To wipe the floor, a robot vacuum has to press the middle of its mop cloth down with about 0.8 N over at least 70 mm across the travel; much more drag would upset its steering. The part sits between the flat plastic underside of the base and the cloth, 2 mm below it, in a free space 42 mm long between two fixing tapes, and must stay on the base when the cloth is pulled off. It gets damp at times; plan for 200,000 a year.

A steady, small force over a changing gap asks for something very soft. Open-cell foam pushes back with about 2.5 kPa when squeezed by a third, and varies little around that point.

A thickness of 3 mm in the 2 mm gap gives that squeeze. The area follows from the force: 0.8 N/2.5 kPa = 320 mm². At 80 mm across the travel, that leaves a strip 4 mm wide. The 80 mm covers the band asked for, with 5 mm to spare at each end.

The foam comes with adhesive on one face, so it stays on the base when the cloth comes off. Strips this simple are die-cut from sheet. How much force is left after months under load is to be tested.

The part in CadQuery (millimetres):

```python
"""Mop cushion."""

import cadquery as cq

CUSHION_W, CUSHION_L, CUSHION_T = 80, 4, 3  # open-cell foam, 2.5 kPa, squeezed by a third: 0.8 N on the strip, as much as the drive can drag

foam = (
    cq.Workplane("XY")
    .box(CUSHION_W, CUSHION_L, CUSHION_T, centered=(True, True, False))
    .edges("|Z")
    .fillet(1)
)

result = foam
```
